- Fixed ring of a car's wheel bearing; it carries two ball rows and passes their load to the knuckle.
- Datum: knuckle mounting face, inboard positive.
- Knuckle: 92 mm bore with a 1 mm chamfer; four M12 x 1.5 bolts on a 117 circle at 22, 158, 222 and 318 degrees, tips at -13.
- Balls: 15 per row, 12.7 mm, on a 68 circle at +2 and -17. Contact angle 35 degrees, load lines spreading toward the axis. Cages between the rows are 67.4 across.
- Seals: a steel case 84.6 across from +9.3 to +15.8, with a 2.4 corner radius; a rubber-covered one 84.8 across from -23 to -29.8.
- Wheel bolts, 14 mm on a 108 circle, sweep past as far as -21.
- Room: hub face at -30.5, sensor at +16.8, brake disc 160 inside.
- Load: 7.5 kN on the worst ball; 1,320 N m in all.
- 200,000 a year.

Hard raceways and tough, tapped lugs are needed in one ring, so it is forged in 0.53% carbon steel and induction hardened only from the bore, 2.8 mm deep.

A shoulder 70 mm across between the raceways takes thrust both ways and clears the cages by at least 1.3 mm a side. The raceways open toward the ends, so filled cages drop in. Their 6.65 mm groove radius is 0.524 of the ball diameter. Both seal bores are 84.5 mm, ground in one holding with the raceways. The inboard bore ends in a 45 degree cone for the case's corner, the outboard one in a flat shoulder.

The pilot is 91.9 mm across, with a 0.8 root radius that clears the knuckle's chamfer. Lugs 12.5 mm thick leave 12 mm of thread behind a 0.5 mm countersink. The wheel end is turned to 90 mm for 11 mm, which leaves 2 mm to the wheel bolts. The wall there is 4.6 mm beside the raceway, so 1.8 mm stays soft.

CAD program (CadQuery, mm):

```python
"""Outer ring. Z points inboard from the end of the hub's wheel pilot; the brief's datum, the knuckle mounting face, is at Z = 63."""

from math import acos, cos, degrees, radians, sin, tan
import cadquery as cq

RING_END = 33.5  # wheel end of the outer ring
OUTBOARD_ROW, INBOARD_ROW = 46, 65
KNUCKLE_FACE = 63
END_FACE = 79
DRAFT = 5  # degrees on forged walls
EDGE = 0.5  # chamfer on turned edges
PILOT_PLAY = 0.1  # off each pilot, for the bore that goes over it
PILOT_ROOT = 0.8
BALL_D = 12.7
BALL_CIRCLE = 68
CONTACT_ANGLE = 35
OUTER_GROOVE = 6.65
RIB_D = 70  # shoulder between the outer raceways
PITCH_R = BALL_CIRCLE / 2
OUTER_RACE_R = PITCH_R - (OUTER_GROOVE - BALL_D / 2) * cos(radians(CONTACT_ANGLE)) + OUTER_GROOVE
OUTER_WRAP = 78
PILOT_D, LEAD_D, LEAD_L = 92 - PILOT_PLAY, 91.4, 6
COLLAR_D, LUG_T = 107, 12.5
LUG_CIRCLE, LUG_ANGLES = 117, (22, 158, 222, 318)
LUG_TIP_D, LUG_TIP_W, LUG_FLARE, LUG_CORNER, LUG_BLEND = 141, 18.5, 15, 5, 18
BARREL_D, BAND_D, BAND_L = 92, 90, 11  # the barrel's end is turned, clear of the wheel bolts' tips
BARREL_SLOPE = tan(radians(DRAFT))
BAND_STEP = ((BARREL_D - BAND_D) / 2 + BAND_L * BARREL_SLOPE) / (1 - BARREL_SLOPE)  # the band runs out at 45 degrees
SEAL_BORE = 84.5
PARTING_Z = KNUCKLE_FACE - LUG_T / 2
SEAL_SET = 0.2
INBOARD_H = 6.5
OUTBOARD_H = 5.2
CASE_STOP = 1.35  # where the cone begins on which the inboard case's corner seats
JACKET_T = 0.8
INBOARD_SEAL_Z = END_FACE - SEAL_SET - INBOARD_H
OUTBOARD_SEAL_Z = RING_END + EDGE + OUTBOARD_H
BOLT_D = 12


def section(corners):
    """A half section about Z through corners (r, z), or (r, z, radius) where they are rounded."""
    points = [corner[:2] for corner in corners]
    sketch = cq.Sketch().polygon([*points, points[0]])
    for r, z, radius in [corner for corner in corners if len(corner) == 3]:
        sketch = sketch.reset().vertices(cq.selectors.NearestToPointSelector((r, z, 0))).fillet(radius)
    return sketch.reset()


def raceway(row, way, bottom_r, shoulder_r, groove_r, wrap):
    """Corners of a raceway that rises from its bottom to a shoulder above (way 1) or below (-1) the row."""
    z = row + way * (groove_r * tan(radians(wrap / 2)) - (groove_r - BALL_D / 2) * sin(radians(CONTACT_ANGLE)))
    return [(bottom_r, z, groove_r), (shoulder_r, z + way * abs(shoulder_r - bottom_r) / tan(radians(wrap)))]


def polar(r, angle, centre=(0, 0)):
    """The point at a radius and an angle in degrees about a centre."""
    return centre[0] + r * cos(radians(angle)), centre[1] + r * sin(radians(angle))


OUTBOARD_GROOVE = raceway(OUTBOARD_ROW, 1, OUTER_RACE_R, RIB_D / 2, OUTER_GROOVE, OUTER_WRAP)
INBOARD_GROOVE = raceway(INBOARD_ROW, -1, OUTER_RACE_R, RIB_D / 2, OUTER_GROOVE, OUTER_WRAP)
RING_PILOT = [
    (LEAD_D / 2 - 0.3, END_FACE), (LEAD_D / 2, END_FACE - 0.3), (LEAD_D / 2, END_FACE - LEAD_L),
    (PILOT_D / 2, END_FACE - LEAD_L - EDGE), (PILOT_D / 2, KNUCKLE_FACE, PILOT_ROOT)]
CONE_H = SEAL_BORE / 2 - OUTER_RACE_R
RING_BORE_IN = [
    (SEAL_BORE / 2 + 0.2, END_FACE), (SEAL_BORE / 2, END_FACE - EDGE), (SEAL_BORE / 2, INBOARD_SEAL_Z + CASE_STOP),
    (OUTER_RACE_R, INBOARD_SEAL_Z + CASE_STOP - CONE_H), *INBOARD_GROOVE]
RING_BORE_OUT = [
    (SEAL_BORE / 2 + 0.3, RING_END), (SEAL_BORE / 2, RING_END + 0.8), (SEAL_BORE / 2, OUTBOARD_SEAL_Z + JACKET_T, 0.6),
    (OUTER_RACE_R, OUTBOARD_SEAL_Z + JACKET_T), *OUTBOARD_GROOVE]
RING_BAND = [(BAND_D / 2, RING_END + BAND_L, 1.5), (BAND_D / 2, RING_END + EDGE), (BAND_D / 2 - EDGE, RING_END)]
RING_BARREL = [
    (COLLAR_D / 2 - 2, KNUCKLE_FACE - LUG_T),
    (BARREL_D / 2 + (KNUCKLE_FACE - LUG_T - RING_END) * BARREL_SLOPE, KNUCKLE_FACE - LUG_T, 3),
    (BAND_D / 2 + BAND_STEP, RING_END + BAND_L + BAND_STEP), *RING_BAND]
LUGS = [polar(LUG_CIRCLE / 2, angle) for angle in LUG_ANGLES]


def lug_outline(z):
    """The knuckle flange's outline at a height, set in by the draft from the forging's parting line."""
    inset = abs(z - PARTING_Z) * tan(radians(DRAFT))
    collar_r, tip_r = COLLAR_D / 2, LUG_TIP_D / 2 - 0.1
    # a lug's flank: its distance from the ring's axis, and its normal's angle from the lug's middle
    flank = LUG_TIP_W / 2 * cos(radians(LUG_FLARE)) + LUG_TIP_D / 2 * sin(radians(LUG_FLARE))
    flank_at = 90 - LUG_FLARE
    # angles from the lug's middle to the centres of its corners and blends
    corner_at = flank_at - degrees(acos((flank - LUG_CORNER) / (tip_r - LUG_CORNER)))
    blend_at = flank_at - degrees(acos((flank + LUG_BLEND) / (collar_r + LUG_BLEND)))
    corner_mid, blend_mid = (flank_at + corner_at) / 2, (flank_at + blend_at) / 2
    corner_r, blend_r = LUG_CORNER - inset, LUG_BLEND + inset

    outline = cq.Workplane("XY", origin=(0, 0, z)).moveTo(*polar(collar_r - inset, LUG_ANGLES[0] - blend_at))
    for angle, following in zip(LUG_ANGLES, (*LUG_ANGLES[1:], LUG_ANGLES[0] + 360)):
        blend_1, blend_2 = [polar(collar_r + LUG_BLEND, angle + way * blend_at) for way in (-1, 1)]
        corner_1, corner_2 = [polar(tip_r - LUG_CORNER, angle + way * corner_at) for way in (-1, 1)]
        outline = (
            outline
            .threePointArc(
                polar(blend_r, angle + 180 - blend_mid, blend_1), polar(blend_r, angle + 180 - flank_at, blend_1))
            .lineTo(*polar(corner_r, angle - flank_at, corner_1))
            .threePointArc(
                polar(corner_r, angle - corner_mid, corner_1), polar(corner_r, angle - corner_at, corner_1))
            .threePointArc(polar(tip_r - inset, angle), polar(tip_r - inset, angle + corner_at))
            .threePointArc(
                polar(corner_r, angle + corner_mid, corner_2), polar(corner_r, angle + flank_at, corner_2))
            .lineTo(*polar(blend_r, angle + 180 + flank_at, blend_2))
            .threePointArc(
                polar(blend_r, angle + 180 + blend_mid, blend_2), polar(collar_r - inset, angle + blend_at))
            .threePointArc(
                polar(collar_r - inset, (angle + following) / 2), polar(collar_r - inset, following - blend_at))
        )
    return outline.close().val()


def lug_plate(top):
    """The knuckle flange, drafted both ways from the parting line."""
    outlines = [lug_outline(z) for z in (PARTING_Z - LUG_T / 2, PARTING_Z, top)]
    plate = cq.Workplane(obj=cq.Solid.makeLoft(outlines, True))
    return plate.faces("<Z").edges().fillet(1.5)


knuckle_plane = cq.Workplane("XY", origin=(0, 0, KNUCKLE_FACE))
turned = (
    cq.Workplane("XZ")
    .placeSketch(section(
        [*RING_PILOT, (COLLAR_D / 2 - 2, KNUCKLE_FACE), *RING_BARREL, *RING_BORE_OUT, *RING_BORE_IN[::-1]]))
    .revolve(360, (0, 0, 0), (0, 1, 0))
)
ring = (
    lug_plate(KNUCKLE_FACE)
    .copyWorkplane(knuckle_plane)
    .hole(PILOT_D - 2)
    .union(turned)
    .copyWorkplane(knuckle_plane)
    .pushPoints(LUGS)
    .cskHole(BOLT_D, BOLT_D + 2 * EDGE, 90)
)

result = ring
```
